Above the drawer of a wooden table-top coffee mill, a rail closes the front of the box and ties the two side walls together. All heights here are measured down from the underside of the top board, which rests on the rail. The side walls are 8 mm thick and stand 120 mm apart over their outer faces. Each has four open slots in its front edge, 8 mm deep and 5.2 mm high, centred 7.65, 17.85, 28.05 and 38.25 mm down. The drawer's tray slides beneath with its top 41.8 mm down, and the drawer's front, whose top edge is 38.8 mm down, stops against the rail's face. Two 1.2 mm nails hold a badge on that face, 11.5 mm either side of the middle and 16.3 mm down, and go 6.6 mm deep. When the mill jams, the side walls may load the rail lengthwise with up to 125 N. The kitchen is dry; 10,000 are needed a year.

The rail has to fill the side walls' slots, clear the tray and give the drawer front something to stop on. I make it of oak, 120 x 8 x 40.8 mm, with the grain along its length so that the fingers don't snap off. That height leaves 1 mm over the tray and 2 mm of overlap behind the drawer front.

Each end has four fingers 5 mm high on a 10.2 mm pitch, so a 5.2 mm slot leaves 0.1 mm for glue on each face. The slots between the fingers run square through the wood, and a cutter stack makes them with the board on end. The fingers give about 500 mm² of glue face at each end, so 125 N is a light load.

The nails get 1 mm pilot holes 5.5 mm deep, drilled in a jig. They guide the nails and keep the oak from splitting, and the nails still bite at the sides and the tip.

CAD program (OpenSCAD, mm):

```openscad
// Front rail, lower edge at z = 0 and top board at z = RAIL_H; the badge's face is at +y.
// TOP_Z and BADGE_Z are heights above the mill's underside.

$fn = 96;

BOARD_T = 11;
BOX = 120;
WALL_T = 8;
GLUE = 0.1;
FINGER = 5.1;
FINGERS = 18;
RAIL_FINGERS = 8;
WALL_H = FINGERS * FINGER;
RAIL_H = RAIL_FINGERS * FINGER;
FIXING_Y = (BOX - WALL_T) / 2;
TOP_Z = BOARD_T + WALL_H;
BADGE_Z = 86.5;
BADGE_PIN_X = 11.5;
BADGE_PILOT = [1, 5.5];
BADGE_PILOTS = [for (side = [-1, 1]) [side * BADGE_PIN_X, WALL_T / 2, BADGE_Z - TOP_Z + RAIL_H]];
EPS = 0.01;

// A blind hole from a point towards -y, with the drill's point.
module drilled(at, d, depth) {
    translate(at)
        rotate([-90, 0, 0])
            rotate_extrude()
                polygon([[0, EPS], [d / 2, EPS], [d / 2, -depth], [0, -depth - 0.3 * d]]);
}

RAIL_SLOTS = [for (k = [1 : 2 : RAIL_FINGERS - 1]) FINGER * (k + 0.5)];

module fingered(height, slots) {
    difference() {
        translate([-BOX / 2, -WALL_T / 2, 0])
            cube([BOX, WALL_T, height]);
        for (end = [-1, 1], z = slots)
            translate([end * (FIXING_Y + EPS / 2), 0, z])
                cube([WALL_T + EPS, WALL_T + 2 * EPS, FINGER + GLUE], center = true);
    }
}

module rail() {
    difference() {
        fingered(RAIL_H, RAIL_SLOTS);
        for (at = BADGE_PILOTS)
            drilled(at, BADGE_PILOT[0], BADGE_PILOT[1]);
    }
}

rail();
```
